Each of a glass lifter's two vacuum cups hangs on a pin through a pair of these, by two ears that sit outside them. We build 150 lifters, so 600 a year.

Put the datum on the pin's axis, with one direction towards the glass and one outwards along the arm. The pin is 10 mm thick. The cup's flat back plate lies 14 mm towards the glass; the cup must rock 4° each way and then stop on your part. The other end is carried by a steel tube, 47 mm square and 64 mm long, that slides on the arm. Its centre is 78 mm away from the glass and 62 mm inwards, and a 10 mm lock pin crosses it there. Keep clear of the cup's pump: its barrel, 32 mm thick, runs parallel to the pin, with its centre 33 mm straight behind it, away from the glass, and rocks with the cup.

Each pair carries 981 N, which acts along the pin when the arm lies level. A round steel spacer, 18 mm across and 47 mm long, is welded between the two round the pin, so that they share this load. A spring washer, 21 mm across, rubs on the outer face. Sites are wet.

Sideways load sets the thickness. With the arm level each cheek takes 490 N, and the pin is 62 mm from the tube's nearest corner. That is 30 N m on a neck about 33 mm wide: some 155 MPa in 6 mm plate. In 4 mm it would be about 345, close to S355's yield.

The shape is laser-cut, then welded to the tube's side. The part over the tube is 56 mm long, 4 mm short at each end for the weld, and a diagonal neck runs from it to the pin.

The edge facing the cup is flat and ends in two toes 22 mm either side of the pin. They stand 12.5 mm towards the glass, so they touch the cup's back plate at 4°. The pin's 10.2 mm hole is reamed through both cheeks after welding, to keep them in line. The lock pin has 10.5 mm.

CAD program (OpenSCAD, mm):

```openscad
// Cup cheek.

$fn = 96;

PIN_HOLE = 10.3;
GLASS_Y = 405;
ARM_Y = 290;
ARM_HALF = 390;
CUP_OUT = 420;
CUP_SLEEVE_L = 64;
CUP_CHEEK_T = 6;
FLEX = 4;
TOE = 22;
PAD_BACK = 20;
CRADLE_T = 3;
PIVOT_UP = 14;
CRADLE_BACK = PAD_BACK + CRADLE_T;
FLEX_HOLE = 10.2;
PIVOT_Y = GLASS_Y - CRADLE_BACK - PIVOT_UP;

arm = ARM_Y - PIVOT_Y;
outer = ARM_HALF - CUP_OUT;
inner = outer - CUP_SLEEVE_L;
toe = (PIVOT_UP - TOE * sin(FLEX)) / cos(FLEX);  // the toes end the cup's flex

function xy(p) = [p[0], p[1]];
function unit(v) = v / norm(v);

// The points of corner p between its neighbours a and b, rounded by r.
function rounded(a, p, b, r, steps = 24) =
    r == 0 ? [p] :
    let (
        u = unit(a - p),
        v = unit(b - p),
        half = acos(u * v) / 2,
        centre = p + unit(u + v) * r / sin(half),
        start = p + u * r / tan(half) - centre,
        from = atan2(start[1], start[0]),
        turn = sign(u[1] * v[0] - u[0] * v[1]) * (180 - 2 * half)
    )
    [for (i = [0:steps])
        let (angle = from + turn * i / steps)
        centre + r * [cos(angle), sin(angle)]];

// A polygon. A corner is [x, y, its own radius].
module outline(corners) {
    n = len(corners);
    polygon([for (i = [0:n - 1])
        each rounded(
            xy(corners[(i + n - 1) % n]),
            xy(corners[i]),
            xy(corners[(i + 1) % n]),
            corners[i][2]
        )]);
}

module cheek() {
    linear_extrude(CUP_CHEEK_T)
        difference() {
            outline([
                [arm - 14, inner + 4, 4],
                [arm + 40, inner + 4, 20],
                [toe - 6, -TOE - 20, 10],
                [toe, -TOE, 0],
                [toe, TOE, 0],
                [-12, 14, 6],
                [-12, -13, 5],
                [arm + 44, outer - 4, 8],
                [arm - 14, outer - 4, 4]
            ]);
            circle(d = FLEX_HOLE);
            translate([arm, outer - CUP_SLEEVE_L / 2])
                circle(d = PIN_HOLE + 0.2);
        }
}

cheek();
```
